The last gear of a toy robot's drive turns the axle of one wheel. Distances are measured along the axle, inward from the shoulder that the gear stops against.

- Axle: 2 mm, with a knurl 2.25 mm over its crests from 0.5 to 5 mm.
- Driving pinion: module 0.5, 10 teeth, 20°, profile shift +0.3, at 10.53 mm centres, from 0 to 4.2 mm.
- The pinion's shaft also carries a wheel 15.7 mm over its tips, from 4.2 to 6.2 mm.
- The case's bearing face lies at 7.45 mm and limits the axle's end play.
- Reduction: 3.2 to 1.
- Peak torque: 0.041 N m, both ways. Children also push the toy along.
- It runs with a little grease and must be quiet.
- Yearly number: 400,000.

Thirty-two teeth give 3.2:1, and a profile shift of −0.3 matches the pinion's +0.3. Greased acetal runs quietly and can be moulded with finished teeth.

The face is 3.8 mm wide, nearly all that the pinion offers before the neighbouring wheel begins. At peak, 0.041 N m over 8 mm is 5.1 N, or about 9 MPa at the tooth root (form factor 0.3). That leaves a margin for pushing, together with 0.15 mm root fillets.

A 1.9 mm web and a recess 11.6 mm across avoid a thick slug that would sink and distort the teeth. The hub is 4 mm across at its tip, so it passes the neighbouring wheel's tips by about 0.6 mm. It runs to 7.3 mm, covers the whole knurl and leaves 0.15 mm of end play at the bearing. The 1.97 mm bore is pressed over the knurl.

The part in build123d (millimetres):

```python
"""Output gear. Its face on z = 0 is pressed against the axle's shoulder."""

import functools
import math
from build123d import *

DRAFT = 1
DEEP_DRAFT = 0.6
PILOT_D = 1.88
LEAD_IN = 0.3
PRESS_BORE_D = 1.97
MODULE = 0.5
PRESSURE_ANGLE = 20
SHIFT = 0.3
TOOTH_THINNING = 0.03
ROOT_FILLET = 0.15
STAGES = [(10, 32), (10, 30), (10, 30), (8, 24)]  # (pinion, wheel), from the axle to the motor
OUTPUT_W, OUTPUT_WEB, OUTPUT_RIM_D, OUTPUT_HUB_D, OUTPUT_L = 3.8, 1.9, 11.6, 4, 7.3  # the last mesh is wide enough for a child who pushes the toy along
UP = (Align.CENTER, Align.CENTER, Align.MIN)
DOWN = (Align.CENTER, Align.CENTER, Align.MAX)


def slope(length, draft=DRAFT):
    return length * math.tan(math.radians(draft))


def post(diameter, length, draft=DRAFT):
    """A round boss or pin with draft: its tip at the origin, its root toward +z."""
    with BuildPart() as cone:
        Cone(diameter / 2, diameter / 2 + slope(length, draft), length, align=UP)
    return cone.part


@functools.cache
def pilot(depth, diameter=PILOT_D, draft=DEEP_DRAFT):
    """A hole with a lead-in: its mouth at the origin, its floor toward +z."""
    with BuildPart() as hole:
        if draft:
            Cone(diameter / 2, diameter / 2 - slope(depth, draft), depth, align=UP)
        else:
            Cylinder(diameter / 2, depth, align=UP)
        Cone(diameter / 2 + LEAD_IN, diameter / 2 - 0.05, LEAD_IN + 0.05, align=UP)
    return hole.part


def bore(depth, diameter):
    """A parallel hole with a lead-in, for a pin or an axle."""
    return pilot(depth, diameter, 0)


def teeth(count, shift, plane=Plane.XY):
    """An involute spur gear's outline, with a tooth on +x."""
    angle, pitch = math.radians(PRESSURE_ANGLE), MODULE * count / 2
    base, tip, root = pitch * math.cos(angle), pitch + MODULE * (1 + shift), pitch - MODULE * (1.25 - shift)
    foot = max(base, root)

    def half(r):
        roll = math.acos(min(base / r, 1))
        return (math.pi / 2 + 2 * shift * math.tan(angle) - TOOTH_THINNING / MODULE) / count + math.tan(angle) - angle - math.tan(roll) + roll

    def at(r, tooth, side):
        turn = 2 * math.pi * tooth / count + side * half(r)
        return (r * math.cos(turn), r * math.sin(turn))

    with BuildSketch(plane) as outline:
        with BuildLine():
            for k in range(count):
                for side in (-1, 1):
                    ThreePointArc(at(foot, k, side), at((foot + tip) / 2, k, side), at(tip, k, side))
                    if foot > root:
                        Line(at(root, k, side), at(foot, k, side))
                Line(at(tip, k, -1), at(tip, k, 1))
                Line(at(root, k, 1), at(root, k + 1, -1))
        make_face()
        fillet(outline.vertices().filter_by(lambda v: math.isclose(math.hypot(v.X, v.Y), root, abs_tol=0.001)), ROOT_FILLET)
    return outline.sketch


with BuildPart() as gear:
    extrude(teeth(STAGES[0][1], -SHIFT), amount=-OUTPUT_W)
    with Locations((0, 0, -OUTPUT_WEB)):
        Cylinder(OUTPUT_RIM_D / 2, OUTPUT_W, align=DOWN, mode=Mode.SUBTRACT)
    with Locations((0, 0, -OUTPUT_L)):
        add(post(OUTPUT_HUB_D, OUTPUT_L - OUTPUT_WEB))
    with Locations(Rot(180, 0, 0)):
        add(bore(OUTPUT_L, PRESS_BORE_D), mode=Mode.SUBTRACT)

result = gear.part
```
